This is the body of a robot vacuum's drive wheel, between the axle and a TPU tyre 70 mm across and 18 wide. From the gear case's face, measured toward the wheel, the tyre spans 1 to 19 mm; the 6 mm steel axle comes out through a bearing whose 8.2 mm inner ring ends at 3.2, and ends in a hexagon head, 9 across flats, from 10 to 13. Round the axle the case has a boss 16.6 mm across with a 10.4 hole, out to 4.4, and a ring of 25 inside and 27.6 outside diameter, out to 3. It passes on 0.65 N m at peak and may carry the whole robot, 35 N, for a moment, among hair and dust; 100,000 a year, two to a robot.

Hair and torque shape this part. It is moulded in ABS, to which the TPU tyre bonds when it is moulded on. A ridge 2 mm wide and 1.2 high round the 59 mm rim also locks the tyre sideways.

The axle's hexagon sits in a matching pocket against a 2 mm web. At 0.65 N m each corner pushes with about 60 N, roughly 8 MPa on the plastic. The bore is 5.94 mm for a press fit on the 6 mm axle, and its boss ends 0.1 mm short of the bearing's inner ring.

Six ribs, 1.4 mm thick and 6 deep, stiffen the web on the side away from the case, where there is room. On the case side a ring 1.3 to 1.5 mm thick reaches to within 1 mm of the case. It overlaps the case's own ring by 2 mm with a 0.9 gap, so hair has to turn twice before it gets to the bearing.

CAD program (FreeCAD, mm):

```python
"""Wheel hub, about the axle's axis. z = 0 is the gear case's face; distances toward the wheel are negative z."""

import FreeCAD as App
import Part
from FreeCAD import Vector
from math import asin, cos, degrees, radians, sin, sqrt, tan


def polar(r, angle, at=(0, 0)):
    return at[0] + r * cos(radians(angle)), at[1] + r * sin(radians(angle))


THIN = 1.8
DEEP_DRAFT = 0.6
COVE = 1
THIN_COVE = 0.8
WHEEL_W = 18
HUB_R = 29.5
CASE_H = 13.2
AXLE_AF = 9
AXLE_STEPS = [(6, THIN), (5, CASE_H), (4, CASE_H + 4)]


def arc(r, start, end, z, at=(0, 0)):
    points = [Vector(*polar(r, a, at), z) for a in (start, (start + end) / 2, end)]
    return Part.Arc(*points).toShape()


def turned(*profile):
    """An (r, z) profile revolved about the z axis."""
    points = [Vector(r, 0, z) for r, z in profile]
    face = Part.Face(Part.makePolygon(points + points[:1]))
    return face.revolve(Vector(0, 0, 0), Vector(0, 0, 1), 360)


WHEEL_IN, WHEEL_OUT = -1 - WHEEL_W, -1
WHEEL_MID = (WHEEL_IN + WHEEL_OUT) / 2


def hexagon(across_flats, z):
    points = [Vector(*polar(across_flats / sqrt(3), a), z) for a in range(0, 360, 60)]
    return Part.makePolygon(points + points[:1])


web0, web1, ribs = WHEEL_MID, WHEEL_MID + 2, WHEEL_IN + 3


def cell(z, inset=0):
    """The outline between two of the six ribs, with rounded corners, moved inward by inset."""
    r_out, r_in, side = HUB_R - 2 - COVE, 7 + COVE, 0.7 + COVE  # to the corners' centres
    a_out, a_in = degrees(asin(side / r_out)), degrees(asin(side / r_in))
    r = COVE - inset
    out0, out1 = polar(r_out, a_out), polar(r_out, 60 - a_out)
    in0, in1 = polar(r_in, a_in), polar(r_in, 60 - a_in)
    return Part.Wire([
        arc(r, -90, a_out, z, out0),
        arc(r_out + r, a_out, 60 - a_out, z),
        arc(r, 60 - a_out, 150, z, out1),
        Part.LineSegment(Vector(*polar(r, 150, out1), z), Vector(*polar(r, 150, in1), z)).toShape(),
        arc(r, 150, 240 - a_in, z, in1),
        arc(r_in - r, 60 - a_in, a_in, z),
        arc(r, 180 + a_in, 270, z, in0),
        Part.LineSegment(Vector(*polar(r, 270, in0), z), Vector(*polar(r, -90, out0), z)).toShape(),
    ])


hub = turned((HUB_R - 0.2, WHEEL_IN), (HUB_R, web0), (HUB_R + 1.2, web0), (HUB_R + 1.2, web1), (HUB_R, web1), (HUB_R - 0.2, WHEEL_OUT), (HUB_R - 1.8, WHEEL_OUT), (HUB_R - 2, web1),
             (11.7, web1), (11.6, WHEEL_OUT), (10.3, WHEEL_OUT), (10.2, web1), (4.6, web1), (4.1, THIN - 5.1), (0, THIN - 5.1), (0, ribs), (HUB_R - 1.8, ribs), (HUB_R - 1.7, WHEEL_IN))
hub = hub.makeFillet(THIN_COVE, [e for e in hub.Edges if isinstance(e.Curve, Part.Circle)
                                 and abs(e.CenterOfMass.z - web1) < 0.001 and e.Curve.Radius < HUB_R - 1])

room = Part.makeLoft([cell(ribs), cell(web0, (web0 - ribs) * tan(radians(DEEP_DRAFT)))], True, True)
room = room.makeFillet(THIN_COVE, [e for e in room.Edges if e.BoundBox.ZMin > web0 - 0.01])
for i in range(6):
    hub = hub.cut(room.rotated(Vector(0, 0, 0), Vector(0, 0, 1), 60 * i))

widening = 2 * (web0 - WHEEL_IN) * tan(radians(DEEP_DRAFT))
hub = hub.cut(Part.makeLoft([hexagon(AXLE_AF + 0.04, web0), hexagon(AXLE_AF + 0.04 + widening, WHEEL_IN)], True, True))
hub = hub.cut(Part.makeCylinder((AXLE_STEPS[0][0] - 0.06) / 2, -WHEEL_IN, Vector(0, 0, WHEEL_IN)))

result = hub
Part.show(result)
```
